- Closes the top of a machine enclosure, 2,290 x 1,670 mm, and carries dust ducts.
- Datum: the enclosure's front left corner; x right, y rearward.
- Front and rear walls wrap 30 mm over the top; this part lies between them on the frame.
- M5 threads in the frame: x 80, 890, 2,210 at y 46 and 1,624; x 22, 1,070, 2,268 at y 835.
- Suction passages, 76 mm clear: (1,361, 358) and (1,879, 527). Each duct flange has three M5 screws, on 162 and 112 mm.
- Stand of a dust box: feet at (714, 148) and (1,076, 266), two M5 screws each, 110 mm apart. The second foot stands over a frame beam, which has M5 threads for its screws at (1,059, 318) and (1,093, 213).
- Cable grommet for a 25 mm hole: (1,805, 130).
- The stand is turned 18°. Box and ducts: about 25 kg.
- 60 a year.

The frame already carries the edges and one beam across the middle, so a flat sheet is enough. It measures 2,290 x 1,608 mm, which leaves 1 mm to each wall's flange. With no bends it needs only the laser, a tap and powder coating.

DC01 of 2 mm weighs 2.29 × 1.608 × 0.002 × 7,850 = 58 kg. For two people that is 29 kg each, too much to raise to a roof 2.5 m up, so it goes on by hoist and suction pads. Eleven 5.5 mm holes match the frame's threads: nine for the roof's own screws and two for the stand.

Duct flanges and the stand's first foot are screwed into threads cut in the sheet itself, so nothing loose lies underneath. M5 has only 2.5 turns in 2 mm. For the light ducts that will do. The stand's second foot is screwed into the beam below; the first stands on bare sheet near the front edge. That is the weak place, and I would watch it for shaking.

The second foot's two holes are 5.5 mm clear, not tapped, because the beam has the threads. If sheet and beam were both tapped M5 there, a screw might not start in the second thread, and it couldn't pull the sheet down onto the beam.

The model, in CadQuery:

```python
"""Roof.

The origin lies on the floor, 1530 to the right of the enclosure's front left corner and 690 behind it.
"""

import math
import cadquery as cq

X0, X1, Y0, Y1, ROOF = -1530, 760, -690, 980, 2510  # outside of the enclosure
SHEET = 2  # thickness of the roof and of the walls


def inset(pair, by):
    return pair[0] + by, pair[1] - by


def mid(pair):
    return (pair[0] + pair[1]) / 2


def ring(circle, count, start=0):
    return [(circle / 2 * math.cos(a), circle / 2 * math.sin(a)) for a in (math.radians(start + 360 * k / count) for k in range(count))]


SCREW = 5
CLEARANCE = 5.5
GROMMET_HOLE = 25

FRAME_X = inset((X0, X1), SHEET)
FRAME_Y = inset((Y0, Y1), SHEET)
TUBE_NARROW = 40
LEFT_POSTS, RIGHT_POSTS = (FRAME_X[0], FRAME_X[0] + TUBE_NARROW), (FRAME_X[1] - TUBE_NARROW, FRAME_X[1])
ROOF_BEAM = (-490, -430)
FLANGE = 30
EDGE_SCREW = 46
SIDE_LINES = inset((Y0, Y1), EDGE_SCREW)
ROOF_SCREWS = [(x, y) for x in (-1450, -640, 680) for y in SIDE_LINES] + [(mid(xs), mid(FRAME_Y)) for xs in (LEFT_POSTS, ROOF_BEAM, RIGHT_POSTS)]
SIDE_Y = inset((Y0, Y1), FLANGE + 1)
DUST_ANGLE = math.radians(18)
DUST = cq.Plane(origin=(-635, -483, ROOF), xDir=(math.cos(DUST_ANGLE), math.sin(DUST_ANGLE), 0), normal=(0, 0, 1))  # frame of the dust box and its ducts, which stand askew
BOX_X = (-190, 190)
DUCT_D = 130
HOSE_D = 80
DUCT_FOOT_X = 490
HOSE_FOOT_X = 1035
FIRST_FOOT, SECOND_FOOT = ([(x, y) for y in (-55, 55)] for x in BOX_X)  # the second stands over the roof beam, which has its threads
DUCT_FLANGES = [(x + dx, dy) for x, d in ((DUCT_FOOT_X, DUCT_D), (HOSE_FOOT_X, HOSE_D)) for dx, dy in ring(d + 32, 3, 0)]

top = cq.Workplane("XY", origin=(0, 0, ROOF))
dust = cq.Workplane(DUST)

roof = (
    cq.Workplane("XY", origin=(X0, SIDE_Y[0], ROOF - SHEET))
    .box(X1 - X0, SIDE_Y[1] - SIDE_Y[0], SHEET, centered=False)
    .copyWorkplane(dust)
    .pushPoints([(DUCT_FOOT_X, 0), (HOSE_FOOT_X, 0)])
    .hole(HOSE_D - 4)
    .copyWorkplane(top)
    .pushPoints([(275, -560)])
    .hole(GROMMET_HOLE)
    .copyWorkplane(top)
    .pushPoints(ROOF_SCREWS)
    .hole(CLEARANCE)
    .copyWorkplane(dust)
    .pushPoints(DUCT_FLANGES + FIRST_FOOT)
    .hole(SCREW)
    .copyWorkplane(dust)
    .pushPoints(SECOND_FOOT)
    .hole(CLEARANCE)
)

result = roof
```
